We need the seat for a robot's display head, on top of a steel tube that runs crosswise. The datum is the middle of the tube's top face.

1. Tube: S235, 208 long and 25.4 deep from front to back. The seat is fixed to it permanently.
2. Head: about 2 kg, with a flat steel underside. It has four M5 nuts at 140 × 84 (across × front to back), centred on the datum. Screws come from below.
3. Four cables pass through the datum from tube to head. Their two rubber grommets have rims 22 and 19.4 across, each 1.5 high, which lie between tube and head.
4. People lean on the head's front edge, 96.5 mm ahead of the tube's middle, with 100 N.
5. Indoor air with disinfectant mist. 500 a year.

The two grommet rims stack to 3 mm between tube and head, so the plate is 3.04 mm thick with a 23 mm hole for them. Thinner sheet would leave the head standing on rubber.

The plate is 160 by 104, which leaves 10 mm outside each screw's axis. The screws' heads sit 24 mm clear of the tube's sides, so a key reaches them from below.

Leaning acts 83.8 mm ahead of the tube's edge. Even if the plate's front half carries all of it, the plate bends with 100 × 83.8 mm, over a modulus of 160 × 3.04² / 6 = 246 mm³: 34 MPa. S235 carries it easily, and welds to the tube without preheating.

It is laser-cut flat, tumbled to take off the sharp edges, TIG welded, and powder coated with the tube.

The model, in OpenSCAD:

```openscad
// Head plate.

$fn = 96;

PLATE = 3.04;
CLEAR_5 = 5.5;  // clearance hole for M5, ISO 273 medium
GROMMET_HOLE = 18;
HEAD_PLATE = [160, 104];
HEAD_HOLES = [140, 84];

SIDES = [1, -1];
eps = 0.01;

// The four corners of a hole pattern.
function grid(centre, dx, dy) =
    [for (i = SIDES, j = SIDES) [centre[0] + i * dx / 2, centre[1] + j * dy / 2]];

// A rectangle with corners of radius r, extruded from z0 to z1.
module slab(w, l, z0, z1, r) {
    translate([0, 0, z0])
        linear_extrude(z1 - z0)
            offset(r)
                square([w - 2 * r, l - 2 * r], center = true);
}

// Round holes from z0 to z1, open at both ends.
module holes(d, z0, z1, places = [[0, 0]]) {
    for (at = places)
        translate([at[0], at[1], z0 - eps])
            cylinder(d = d, h = z1 - z0 + 2 * eps);
}

difference() {
    slab(HEAD_PLATE[0], HEAD_PLATE[1], 0, PLATE, 8);
    holes(CLEAR_5, 0, PLATE, grid([0, 0], HEAD_HOLES[0], HEAD_HOLES[1]));
    holes(GROMMET_HOLE + 5, 0, PLATE);  // room for the two grommets' rims
}
```
